- Inner half of a steered drive: carries torque from the front axle's gear to a joint on the kingpin line. 400 a year, two per vehicle.
- Datum: the axle's middle, measuring outward. The joint's centre is at 38 mm.
- Inner end: a 2 mm square socket reaches out to 3.35 mm, with a 2.9 mm round mouth to 4.65. The tube around the shaft has a 5.4 mm bore.
- Outer end: the wheel's half ends in a cup of 4.1 mm bore. Its rim lies 1.3 mm inboard of the joint's centre and flares by 0.7 mm at 45°.
- A 1 mm pin crosses the cup. It passes through a 1.05 mm hole in a loose barrel, 1.96 mm in diameter and 3.3 mm long, which stands along the kingpin and has to be carried by this shaft.
- The cup swings up to 42° either way while turning.
- Torque 0.1 N m; greased.

The joint has to fit inside a 4.1 mm cup and still swing 42°, so the shaft ends in a 3.96 mm ball. A 2 mm cross bore holds the barrel. The slot for the pin is 1.2 mm high and opens 45° each way.

Behind the ball the neck is 2.1 mm. At 42° the cup's edge comes within 1.12 mm of the shaft's centreline, so the neck's radius of 1.05 mm just passes. The neck sees 16 x 100 / (π x 2.1³) = 55 MPa in torsion. At 42° the joint also bends it with 100 x tan 42° = 90 N mm, or 32 x 90 / (π x 2.1³) = 99 MPa, which makes √(99² + 3 x 55²) = 137 MPa together. The 1.95 mm square at the inner end sees 65 MPa. Hardened and tempered 42CrMo4 carries both easily.

The barrel presses on the bore above and below the slot, about 2.25 mm apart, with 100 / 2.25 = 44 N at each place, and 44 / cos 42° = 59 N at full swing. Wear there should be watched in tests.

The slot's height keeps the torque on the barrel. The play of pin, barrel and bore adds up to 0.05 / 1.96 + 0.04 / 3.3 = 0.038 rad, and the pin can tilt 0.1 / 1.9 = 0.053 rad before it touches the slot's rims, 1.9 mm out. In a slot 1.1 mm high it would touch them after 0.05 / 1.9 = 0.026 rad, and the slot would take the torque before the barrel does.

The ends are turned from bright bar, then the square, bore and slot are milled. The square's pointed end finds the gear's mouth, and a round 2.8 mm section behind it centres the shaft.

The part in CadQuery (millimetres):

```python
"""Front shaft."""

import math
import cadquery as cq

LEAD_IN = 0.2
WHEEL_SQUARE = 2
BEARING_W = 2
WHEEL_BEARING_Y = 2.45
KINGPIN_Y = 38
SHAFT_D = 4.4
END_FLOAT = 0.15
SQUARE_FROM, SQUARE_TO, SQUARE_PLAY, SHAFT_PILOT_D, SHAFT_POINT = 0.2, 3.6, 0.05, 2.8, 0.7
JOINT_BALL_D, JOINT_NECK_D, JOINT_NECK_L, JOINT_SLOT, JOINT_SWING = 3.96, 2.1, 4, 1.2, 45  # the slot clears the tilted pin, so that the barrel takes the torque
BARREL_BORE = 2


def polar(r, angle):
    return r * math.cos(math.radians(angle)), r * math.sin(math.radians(angle))


def side_plane(y):
    """A sketch plane along the vehicle at y, with x and z as its axes; it faces -y."""
    return cq.Workplane("XZ", origin=(0, y, 0))


def mirrored(half):
    return [*half, *[(-a, b) for a, b in reversed(half)]]


WHEEL_END = WHEEL_BEARING_Y + BEARING_W + LEAD_IN
SHAFT_SHOULDER = WHEEL_END + END_FLOAT
SHAFT_INNER_END = [(0, SQUARE_FROM), (SHAFT_PILOT_D / 2 - SHAFT_POINT, SQUARE_FROM), (SHAFT_PILOT_D / 2, SQUARE_FROM + SHAFT_POINT), (SHAFT_PILOT_D / 2, SHAFT_SHOULDER),
                   (SHAFT_D / 2 - LEAD_IN, SHAFT_SHOULDER), (SHAFT_D / 2, SHAFT_SHOULDER + LEAD_IN)]


def square_end():
    waste = side_plane(SQUARE_TO).circle(SHAFT_D).rect(WHEEL_SQUARE - SQUARE_PLAY, WHEEL_SQUARE - SQUARE_PLAY)
    return waste.extrude(SQUARE_TO)


NECK_FROM = KINGPIN_Y - JOINT_NECK_L


def swing_flank():
    """The apex and the end of a flank of the slot in which the joint's pin swings."""
    apex_y = KINGPIN_Y - JOINT_SLOT / 2 / math.cos(math.radians(JOINT_SWING))
    dx, dy = polar(SHAFT_D, -JOINT_SWING)
    return (0, apex_y), (dx, apex_y + dy)


apex, wing = swing_flank()
barrel_bore = cq.Workplane("XY", origin=(0, KINGPIN_Y, 0)).circle(BARREL_BORE / 2).extrude(SHAFT_D, both=True)
swing = (
    cq.Workplane("XY")
    .polyline([apex, *mirrored([wing, (wing[0], apex[1] + SHAFT_D)])])
    .close()
    .extrude(JOINT_SLOT / 2, both=True)
)
shaft = (
    cq.Workplane("XY")
    .polyline([*SHAFT_INNER_END, (SHAFT_D / 2, NECK_FROM - JOINT_NECK_D), (JOINT_NECK_D / 2, NECK_FROM), (JOINT_NECK_D / 2, KINGPIN_Y), (0, KINGPIN_Y)])
    .close()
    .revolve(360, (0, 0, 0), (0, 1, 0))
    .union(side_plane(KINGPIN_Y).sphere(JOINT_BALL_D / 2))
    .cut(square_end())
    .cut(barrel_bore)
    .cut(swing)
)

result = shaft
```
